One upright plate carries all electronics in a dry tube of 102 mm bore and leads off 95 W, 68 W of it from the converter. Datum: tube middle, y aft, z up. Patterns are y × z.

- Port, M3: converter 66 × 52 about y −28 (case 74 × 60); modem 22 × 48 about −89; power board 60 × 64 about 68.
- Starboard: computer, M2.5, 58 × 49 about −78.5; shelf, M3, 26 × 72 about 55; strap, M3, (55, ±36).
- Servo body 22.8 × 12.2, centred at −151.7, M2 at −165.6 and −137.8.
- Earth: M4 at (62, ±40.5).
- Rear ring, y 103 to 107, and front bulkhead at −113: slots 4.3 wide, reaching z ±45 and ±13.
- Heat shoes grip both edges from y −105 to 31, with floors at z ±41.5. Their 3 mm pins, at y −79 and 5, z ±35, must climb outward at 15° when drawn ahead.
- Leads cross at y 22.

The plate is a heat path first and a shelf second, so it is aluminium, 5052, laser-cut and left bare.

It is 4 mm thick. Half the converter's heat, 34 W, goes to each edge over about 20 mm: 34 × 0.02 / (138 × 0.074 × 0.004) = 17 K. A 2 mm sheet would double that. The same 4 mm gives eight turns of M3 thread, so the modules screw straight into the plate.

Under the shoes the plate stops at z ±40.5, 1 mm short of their floors, so they can move in and out. Behind y 46 it rises to ±45 to hold the earth screws. Four slots, 3.2 mm wide and inclined at 15°, are the ramps for the shoes' pins.

Two tenons enter the rear ring. At the front a 22 mm tongue passes the bulkhead and holds the servo in a cut-out. A 20 × 56 mm window lets the leads cross.

The part in CadQuery (millimetres):

```python
"""Tray. The upright plate that carries the electronics and spreads their heat; its tongue carries the servo.
Drawn lying flat about the tube's middle: x runs aft (y of the brief), y runs up (its z), and z points to port."""

import cadquery as cq

TUBE_L = 294
LIP_T = 6
SPIGOT_L = 20
DOME_FLANGE_T = 4
FLANGE_Y = TUBE_L / 2 + LIP_T
ROD_L = 216
TRAY_STANDOFF = 20
RING_T = 4
TRAY_EARTH_Y = 62
TRAY_EARTH_Z = 40.5
TRAY_REAR = TUBE_L / 2 - SPIGOT_L - TRAY_STANDOFF - RING_T
TRAY_FRONT = TRAY_REAR - ROD_L
TRAY_T = 4
TRAY_HALF = 45
TENON_FROM = 38
TENON_TO = 43
TONGUE_HALF = 11
TRAY_WINDOW = (22, 20, 56)  # middle, length, height; for the leads that cross over
SHOE_EDGE, SHOE_BAY_TO = 40.5, 46  # the tray is lower where the heat shoes ride on it
SHOE_Y = -37
SHOE_PIN_D = 3
SHOE_PIN_Z = 35
SHOE_PINS = (-42, 42)
WEDGE_ANGLE, WEDGE_BACK, WEDGE_SPARE, WEDGE_SLOT = 15, 3, 2, SHOE_PIN_D + 0.2  # ramps for the shoes' pins: travel to free a shoe, and travel in hand
ESC_Y = 55
STRAP_HOLE_Z = 36
SHELF_HOLES = (26, 2 * STRAP_HOLE_Z)
CONVERTER_Y = -28
CONVERTER_HOLES = (66, 52)
MODEM_Y = -89
MODEM_HOLES = (22, 48)
POWER_Y = 68
POWER_HOLES = (60, 64)
PI_HOLES = (58, 49)
PI_Y = -78.5
TILT_Y = -FLANGE_Y - DOME_FLANGE_T  # the centre of the dome
SERVO = (22.8, 12.2, 22.7)
SERVO_HOLES = 27.8
SERVO_AXIS = 6.1
SERVO_MID = SERVO[0] / 2 - SERVO_AXIS
QUARTERS = [(-1, -1), (1, -1), (-1, 1), (1, 1)]


def grid(size, x=0, y=0):
    return [(x + sx * size[0] / 2, y + sy * size[1] / 2) for sx, sy in QUARTERS]


STRAP_HOLES = [(0, s * STRAP_HOLE_Z) for s in (1, -1)]
SERVO_SCREWS = [TILT_Y + SERVO_MID + s * SERVO_HOLES / 2 for s in (1, -1)]


def tray_threads():
    """Thread: places, as (y, height over the tube's axis)."""
    return {3: grid(CONVERTER_HOLES, CONVERTER_Y) + grid(MODEM_HOLES, MODEM_Y) + grid(POWER_HOLES, POWER_Y) + grid(SHELF_HOLES, ESC_Y) + [(ESC_Y, z) for _, z in STRAP_HOLES],
            2.5: grid(PI_HOLES, PI_Y), 2: [(y, 0) for y in SERVO_SCREWS], 4: [(TRAY_EARTH_Y, s * TRAY_EARTH_Z) for s in (1, -1)]}


ramp = (
    cq.Workplane("XY", origin=((WEDGE_BACK - WEDGE_SPARE) / 2, (WEDGE_SLOT - SHOE_PIN_D) / 2, 0))
    .slot2D(WEDGE_BACK + WEDGE_SPARE + WEDGE_SLOT, WEDGE_SLOT)
    .extrude(TRAY_T, both=True)
    .rotate((0, 0, 0), (0, 0, 1), -WEDGE_ANGLE)
)

tongue_l = TRAY_FRONT - TILT_Y + 12
tongue = (
    cq.Workplane("XY", origin=(TRAY_FRONT - tongue_l / 2, 0, 0))
    .box(tongue_l, 2 * TONGUE_HALF, TRAY_T)
    .edges("|Z and <X")
    .fillet(TONGUE_HALF - 0.5)
)
window = (
    cq.Workplane("XY", origin=(TRAY_WINDOW[0], 0, 0))
    .box(*TRAY_WINDOW[1:], 2 * TRAY_T)
    .edges("|Z")
    .fillet(4)
)

tray = (
    cq.Workplane("XY")
    .center((TRAY_REAR + TRAY_FRONT) / 2, 0)
    .box(ROD_L, 2 * SHOE_EDGE, TRAY_T)
    .union(
        cq.Workplane("XY", origin=((TRAY_REAR + SHOE_BAY_TO) / 2, 0, 0))
        .box(TRAY_REAR - SHOE_BAY_TO, 2 * TRAY_HALF, TRAY_T)
    )
    .union(
        cq.Workplane("XY")
        .pushPoints([(TRAY_REAR, s * (TENON_FROM + TENON_TO) / 2) for s in (1, -1)])
        .box(2 * RING_T - 1, TENON_TO - TENON_FROM, TRAY_T)
    )
    .union(tongue)
    .cut(
        cq.Workplane("XY", origin=(TILT_Y + SERVO_MID, 0, 0))
        .box(SERVO[0] + 0.5, SERVO[1] + 0.5, 2 * TRAY_T)
    )
    .cut(window)
)
for y in SHOE_PINS:
    slot = ramp.translate((SHOE_Y + y, SHOE_PIN_Z, 0))
    tray = tray.cut(slot).cut(slot.mirror("XZ"))
for size, places in tray_threads().items():
    tray = tray.faces(">Z").workplane(origin=(0, 0, 0)).pushPoints(places).hole(size)

result = tray
```
